Middle frame of a small servo motor; 1,500 a year. Datum: front face and axis. Angles run from horizontal, seen from the rear.
- Fills 80 mm between two shields, 55 mm square, corners on a 73 mm circle blended R2.
- Stator: steel, 48 mm diameter, from 21 to 49 mm, inserted from the front; first 2 mm free. A 2.5 x 4 mm pin at 22.25 mm keys its top.
- Spigots: 48.16 mm front, 45.96 mm rear, with O-rings 48.9 and 46.7 mm outside.
- M3 screws reach 7 mm in, on a 55 mm circle: front at 33° and every 90°, rear at ±33° and ±147°.
- M5 x 20 mounting screws enter behind the front shield, on the diagonals of a 63 mm circle; heads 8.5 mm.
- Power connector on top at 63 mm: 16 mm lead opening, four M2.5 on the diagonals of a 28 mm circle, reaching 3.8 mm.
- Label on top, 33 mm wide.
- Sheds 68 W; holds 2.1 N m; hosed down.

The section is constant apart from the corners and holes, so I extrude it in 6063-T6 and bore it in one chucking. A die-cast housing would need the same boring after a far dearer tool.

Grooves on the sides and underside take out metal that the round bore leaves over; the side grooves still leave about 2 mm over the front bore. The top stays flat for 35 mm, for the label and connector.

The bore is 48.2 mm in front, so the stator finds its pin while it has play. It then narrows to 47.93 mm, a shrink fit of 0.07 mm, and ends at a step to 46 mm that stops the stator at 49 mm. Both mouths open by 20 degree ramps to 0.3 mm over the fitted O-rings, so the rings aren't cut.

Corner reliefs 27 mm long take a 20 mm screw with its 5 mm head. The edges of the lead opening are broken by 0.3 mm, because leads are drawn over them.

The model, in FreeCAD:

```python
"""Housing. Its front face is z = 0, with z to the rear and y up. STACK_END and the places ending in _X count from the front shield's flange face, SHIELD_T ahead of that."""

import FreeCAD as App
import Part
from FreeCAD import Vector
from math import cos, hypot, radians, sin, tan

SIZE = 55
CORNER_D, BLEND_R = 73, 2
SHIELD_T = 11
HOUSING_L = 80
EDGE = 0.3  # broken edges
LEAD_IN = 0.5  # length of the taper into the stator's seat
TIE_PCD, TIE_ANGLE = 55, 33  # the shields' screws
PITCH = {2.5: 0.45, 3: 0.5}
TAP_DRILL = {2.5: 2.05, 3: 2.5}
DRILL_POINT = 140
BAND = 6.7  # half width of the middle band
RIB_IN, RIB_OUT = 13, 17.5
CORNER_RIB = 23.5
GROOVE_DEPTH, GROOVE_SLOPE, RIB_SLOPE = 3, 2, 0.4
OUTER_DEPTH = 3.5
PROFILE_R = 0.5
RELIEF_L, RELIEF_WALL, RELIEF_R = 27, 17.8, 4.4  # room for the heads of the mounting screws
RAMP_L, RAMP_ANGLE = 1.4, 20  # the housing's mouths open 0.3 wider than the fitted O-rings
RAMP_H = round(RAMP_L * tan(radians(RAMP_ANGLE)), 2)
STATOR_D, FRONT_BORE, REAR_BORE = 48, 48.2, 46
SHRINK_FIT = 0.07  # half of it is left when the motor is hot
SEAT_BORE = STATOR_D - SHRINK_FIT
SHEET_T, SHEETS = 0.5, 56
STACK_X, STACK_L = 32, SHEET_T * SHEETS
STACK_END = STACK_X + STACK_L
FREE_SHEETS = 4  # these lie ahead of the tight seat, so that the stack finds its guide pin while it still has play
SEAT_X = STACK_X + FREE_SHEETS * SHEET_T
PIN_D, PIN_L, PIN_FIT = 2.5, 4, 0.02  # guides the stator in and keys it to the housing, under the label
PIN_X = STACK_X + PIN_D / 2
TIE_THREAD = 8
SOCKET_THREAD = 4.6
POWER_X = 74
SOCKET_PCD = 28
OPENING_D, OPENING_FLOOR = 16, 20


def polar(r, angle):
    return r * cos(radians(angle)), r * sin(radians(angle))


def circle_of(pcd, count, start=0):
    return [polar(pcd / 2, start + 360 / count * k) for k in range(count)]


FRONT_TIES = circle_of(TIE_PCD, 4, TIE_ANGLE)
REAR_TIES = circle_of(TIE_PCD, 2, TIE_ANGLE) + circle_of(TIE_PCD, 2, -TIE_ANGLE)  # all in the side ribs, clear of the power connector
SOCKET_HOLES = circle_of(SOCKET_PCD, 4, 45)


def turned(points):
    """A section of (radius, z) points, revolved about z."""
    wire = Part.makePolygon([Vector(r, 0, z) for r, z in points + points[:1]])
    return Part.Face(wire).revolve(Vector(0, 0, 0), Vector(0, 0, 1), 360)


def prism(points):
    """A section of (x, y) points, extruded over the housing's length."""
    wire = Part.makePolygon([Vector(x, y, 0) for x, y in points + points[:1]])
    return Part.Face(wire).extrude(Vector(0, 0, HOUSING_L))


def long_edges(shape):
    """The edges along the extrusion."""
    return [e for e in shape.Edges if abs(e.CenterOfMass.z - HOUSING_L / 2) < 0.01]


def outline():
    """The frame's square with its corners turned off and blended."""
    square = Part.makeBox(SIZE, SIZE, HOUSING_L, Vector(-SIZE / 2, -SIZE / 2, 0))
    square = square.common(Part.makeCylinder(CORNER_D / 2, HOUSING_L))
    return square.makeFillet(BLEND_R, long_edges(square))


def drilled_depth(d, thread):
    return round(thread + 1.5 * PITCH[d] + 0.1, 1)


def point_length(d):
    return d / 2 / tan(radians(DRILL_POINT / 2))


def tapped_hole(d, thread):
    """A blind tapped hole from z = 0 downward, with the drilled run-out and the drill's point."""
    core, depth = TAP_DRILL[d] / 2, drilled_depth(d, thread)
    return turned([(0, 0), (d / 2, 0), (d / 2, -thread), (core, -thread), (core, -depth), (0, -depth - point_length(2 * core))])


def plain_hole(d, depth):
    """A plain hole from z = 0 downward."""
    return Part.makeCylinder(d / 2, depth, Vector(0, 0, 0), Vector(0, 0, -1))


def placed(shape, position, rotation=App.Rotation()):
    return shape.transformed(App.Placement(position, rotation).toMatrix())


def top_place(z):
    """The frame's top face at z along the piece, with x along the shaft."""
    return App.Placement(Vector(0, SIZE / 2, z), App.Rotation(Vector(0, 0, 1), Vector(1, 0, 0), Vector(0, 1, 0)))


def housing_profile():
    """The extrusion's outside: two grooves beside each corner rib, and two more on each side and underneath. The top is flat between them."""
    face = SIZE / 2
    inner = [(face, BAND), (face - GROOVE_DEPTH, BAND + GROOVE_SLOPE), (face - GROOVE_DEPTH, RIB_IN - RIB_SLOPE), (face, RIB_IN)]
    # the outer grooves run on 1 mm past the face, to cut cleanly through the blended corners
    outer = [(face + 1, RIB_OUT), (face - OUTER_DEPTH, RIB_OUT), (face - OUTER_DEPTH, CORNER_RIB - OUTER_DEPTH), (face + 1, CORNER_RIB + 1)]
    grooves = [inner, outer, [(y, x) for x, y in outer]]
    grooves += [[(x, -y) for x, y in groove] for groove in grooves]
    grooves.append([(y, -x) for x, y in inner])  # the underside is like the sides
    grooves += [[(-x, y) for x, y in groove] for groove in grooves]
    section = outline().cut([prism(groove) for groove in grooves])
    corners = [e for e in long_edges(section) if hypot(e.CenterOfMass.x, e.CenterOfMass.y) < CORNER_D / 2 - 0.01]
    return section.makeFillet(PROFILE_R, corners)


HOUSING_BORE = [  # ramp, clear bore, the stator's tight seat and its step, ramp
    (FRONT_BORE / 2 + RAMP_H, 0), (FRONT_BORE / 2, RAMP_L), (FRONT_BORE / 2, SEAT_X - LEAD_IN - SHIELD_T), (SEAT_BORE / 2, SEAT_X - SHIELD_T),
    (SEAT_BORE / 2, STACK_END - SHIELD_T), (REAR_BORE / 2, STACK_END - SHIELD_T), (REAR_BORE / 2, HOUSING_L - RAMP_L), (REAR_BORE / 2 + RAMP_H, HOUSING_L)]

housing = housing_profile()
housing = housing.cut(turned([(0, 0), *HOUSING_BORE, (0, HOUSING_L)]))

relief = Part.makeBox(SIZE / 2, SIZE / 2, RELIEF_L, Vector(RELIEF_WALL, RELIEF_WALL, 0))
inner_edge = [e for e in relief.Edges if e.CenterOfMass.x + e.CenterOfMass.y < 2 * RELIEF_WALL + 0.1]
relief = relief.makeFillet(RELIEF_R, inner_edge)
housing = housing.cut([relief.rotated(Vector(0, 0, 0), Vector(0, 0, 1), 90 * k) for k in range(4)])

pin_place = top_place(PIN_X - SHIELD_T)
housing = housing.cut(placed(plain_hole(PIN_D - PIN_FIT, PIN_L), pin_place.Base, pin_place.Rotation))

power_place = top_place(POWER_X - SHIELD_T)
housing = housing.cut(placed(plain_hole(OPENING_D, SIZE / 2 - OPENING_FLOOR), power_place.Base, power_place.Rotation))
mouths = [e for e in housing.Edges if abs(e.CenterOfMass.x) < 0.1 and abs(e.CenterOfMass.z - power_place.Base.z) < 0.1]
housing = housing.makeChamfer(EDGE, mouths)  # the power leads are drawn over these edges

tie_hole = tapped_hole(3, TIE_THREAD)
socket_hole = tapped_hole(2.5, SOCKET_THREAD)
holes = [placed(tie_hole, Vector(x, y, 0), App.Rotation(Vector(1, 0, 0), 180)) for x, y in FRONT_TIES]
holes += [placed(tie_hole, Vector(x, y, HOUSING_L)) for x, y in REAR_TIES]
holes += [placed(socket_hole, power_place.multVec(Vector(x, y, 0)), power_place.Rotation) for x, y in SOCKET_HOLES]
housing = housing.cut(holes)

result = housing
Part.show(result)
```
